Please design the inner support for a wheel axle in a toy robot built on an 8 mm stud grid. Take the grid line at the front end and the underside as datum.

A plastic cross axle, 4.8 mm over its arms, which are 1.8 mm wide, turns in the piece 8 mm from the front and 5.8 mm up, at up to 72 rpm and without oil. With the wheel held at full motor torque it presses with about 6 N. It passes right through, and a bush turns beside the piece, 4.1 mm from its centre plane.

Below are studs 4.88 mm across and 1.7 mm high, at 4, 12, 36 and 44 mm from the front. On top, a plate with a stud socket clips on at 28 mm. Buyers will reuse the piece in models of their own, with 4.8 mm pins and axles at any 8 mm step. A pin's collar, 5.9 mm across, sinks 0.7 mm into each piece that it joins. Make 200,000 a year.

The studs underneath reach from the first to the sixth place of the grid, so this is a beam six studs long, 47.8 × 7.8 × 9.6 mm. At 7.8 mm wide it leaves 0.2 mm to the turning bush.

It is moulded in ABS, and the axle runs directly in it. The hole is 4.9 mm, which gives 0.1 mm of play. Between the two 0.8 mm counterbores 6.2 mm of bearing remain. The axle touches the hole only with the tips of its arms, 1.8 mm wide, so 6 N on one arm gives 6 / (1.8 × 6.2) = 0.54 MPa. At 72 rpm that needs no separate bearing.

One hole would do for the axle. Five, one between each two studs, make the beam useful in other models. They are cored by a slide from each side. Inside, each hole has a boss of 6.9 mm, which is carried up to the roof; a free-standing tube across the hollow would trap the core. The studs on top are hollow.

CAD program (CadQuery, mm):

```python
"""Bearer beam. Origin in the middle of the underside; x runs back, and the grid line at the front end is x = -24."""

from math import radians, tan
import cadquery as cq

PITCH = 8
BRICK = 9.6
PLAY = 0.1
STUD_D, STUD_H, STUD_BORE = 4.88, 1.7, 3  # 0.08 larger than its socket: the clutch, which needs moulds held to 0.02
SOCKET_H = 2.1
WALL = 1.5
ROOF = 1.1
POST_D = 3.2
HOLE_D, HOLE_Z, HOLE_BOSS_D, RECESS_D, RECESS_H = 4.9, 5.8, 6.9, 6.2, 0.8
MODULE_W = PITCH - 2 * PLAY
DRAFT = 0.5
LEAD_IN = 0.2
SIDES = (1, -1)  # the beam's long faces, at +y and -y


def span(studs):
    return studs * PITCH - 2 * PLAY


def hollow_stud():
    return (
        cq.Workplane("XY")
        .circle(STUD_D / 2)
        .extrude(STUD_H)
        .faces(">Z")
        .chamfer(LEAD_IN)
        .faces(">Z")
        .workplane()
        .hole(STUD_BORE)
    )


def room(length, width, height):
    """The hollow of a brick: straight where it grips the studs, drafted above."""
    socket = cq.Workplane("XY").rect(length, width).extrude(SOCKET_H)
    upper = (
        cq.Workplane("XY", origin=(0, 0, SOCKET_H))
        .rect(length, width)
        .extrude(height - SOCKET_H, taper=DRAFT)
    )
    return socket.union(upper)


def hole_boss(z, top, length):
    """The boss round a pin hole that runs along y, carried up to the roof so that the core draws."""
    radius = HOLE_BOSS_D / 2
    spread = radius + (top - z) * tan(radians(1))
    return (
        cq.Workplane("XZ", origin=(0, length / 2, 0))
        .moveTo(-radius, z)
        .lineTo(-spread, top)
        .lineTo(spread, top)
        .lineTo(radius, z)
        .threePointArc((0, z - radius), (-radius, z))
        .close()
        .extrude(length)
    )


length = 6

holes = [(PITCH * (i - (length - 2) / 2), 0) for i in range(length - 1)]
boss = hole_boss(HOLE_Z, BRICK - ROOF, MODULE_W - WALL)
post = cq.Workplane("XY").circle(POST_D / 2).extrude(HOLE_Z - HOLE_D / 2 - 0.4)

piece = (
    cq.Workplane("XY")
    .rect(span(length), MODULE_W)
    .extrude(BRICK, taper=DRAFT)
    .cut(room(span(length) - 2 * WALL, MODULE_W - 2 * WALL, BRICK - ROOF))
)
for x, y in holes:
    piece = piece.union(boss.translate((x, y, 0))).union(post.translate((x, y, 0)))

# pin holes, with a recess at each end
piece = piece.cut(
    cq.Workplane("XZ", origin=(0, MODULE_W / 2, HOLE_Z))
    .pushPoints(holes)
    .circle(HOLE_D / 2)
    .extrude(MODULE_W)
)
for side in SIDES:
    piece = piece.cut(
        cq.Workplane("XZ", origin=(0, side * MODULE_W / 2, HOLE_Z))
        .pushPoints(holes)
        .circle(RECESS_D / 2)
        .extrude(side * RECESS_H)
    )

stud = hollow_stud()
for i in range(length):
    piece = piece.union(stud.translate((PITCH * (i - (length - 1) / 2), 0, BRICK)))

result = piece
```
